- A bright crescent under the front of a robot's head, lit white from behind.
- Datum: the flat underside of the head, on its centre line; y rearward.
- The underside's front edge is a shallow curve, 178 mm ahead of the centre.
- An LED strip is stuck to the same underside and follows the same curve. It is 2 high, its front edge is 172.5 ahead of the centre, and it runs to x ±115. It shines forward and must not be seen directly.
- Below, a collar meets the underside at y = -142 and slopes forward and down from there at 20.4°, so it passes under the light: at y = -173.8 it is 11.8 below the underside.
- The light should look widest in the middle and thin out toward its ends.
- No load but its own weight and a cleaning cloth. 1,000 a year.

Only 5.5 mm lies between the head's edge and the LEDs, and the light has to spread in that depth. I use a pale polycarbonate moulding that follows the head's curve, 1 mm behind its edge and about 1 mm ahead of the LEDs.

The crescent is 240 mm wide. It hangs 11 mm down in the middle and 3 mm at the tips. Those 3 mm still cover the 2 mm high LEDs, and the strip runs past both their ends, so no bare LED shows from the front. In the middle the collar leaves 11.8 mm at the strip's back face, so the gap below it is only 0.8 mm and it can't hang deeper.

At the top it is 3.4 mm thick, and that flat edge is glued to the head's underside, so there are no screws to cast shadows. Downward it thins to about 2.9 mm at the lowest point. The taper lets the mould open along the head's axis.

The model, in build123d:

```python
"""Light strip. The bright crescent under the head's front, lit by an LED strip right behind it.
The origin lies 25 mm above the head's underside, which is at z = NECK_H."""

from build123d import *

HEAD_OVAL = (204, 202, 232, 0.78, 0.66)
RIM_ROWS = [(0, 0), (-9, 1.5), (-18, 8), (-25, 24)]  # height, inset
NECK_H = RIM_ROWS[-1][0]
GLOW_W, GLOW_H = 240, 11
SUB = Mode.SUBTRACT


def across(y):
    """The upright plane at y, sketched in x and z; it faces the front."""
    return Plane.XZ.offset(-y)


def oval(half, front, rear, k_front, k_rear, inset=0):
    """A plan outline of four quadrants, between a circle and a rounded square."""
    x, f, r = half - inset, inset - front, rear - inset
    return Wire([Edge.make_bezier((x, 0), (x, k_rear * r), (k_rear * x, r), (0, r)),
                 Edge.make_bezier((0, r), (-k_rear * x, r), (-x, k_rear * r), (-x, 0)),
                 Edge.make_bezier((-x, 0), (-x, k_front * f), (-k_front * x, f), (0, f)),
                 Edge.make_bezier((0, f), (k_front * x, f), (x, k_front * f), (x, 0))])


GLOW_INSET = RIM_ROWS[-1][1] + 1

with BuildPart() as strip:
    add(Solid.make_loft([Pos(0, 0, NECK_H - h) * oval(*HEAD_OVAL, GLOW_INSET + h / 30) for h in (0, 15)]))
    add(Solid.make_loft([Pos(0, 0, NECK_H - h) * oval(*HEAD_OVAL, GLOW_INSET + 3.4 - h / 60) for h in (-1, 16)]), mode=SUB)
    with BuildSketch(across(-100)):
        with BuildLine():
            ThreePointArc((-GLOW_W / 2, NECK_H - 3), (0, NECK_H - GLOW_H), (GLOW_W / 2, NECK_H - 3))
            Polyline((GLOW_W / 2, NECK_H - 3), (GLOW_W / 2 + 2, NECK_H + 1), (-GLOW_W / 2 - 2, NECK_H + 1), (-GLOW_W / 2, NECK_H - 3))
        make_face()
    extrude(amount=120, mode=Mode.INTERSECT)

result = strip.part
```
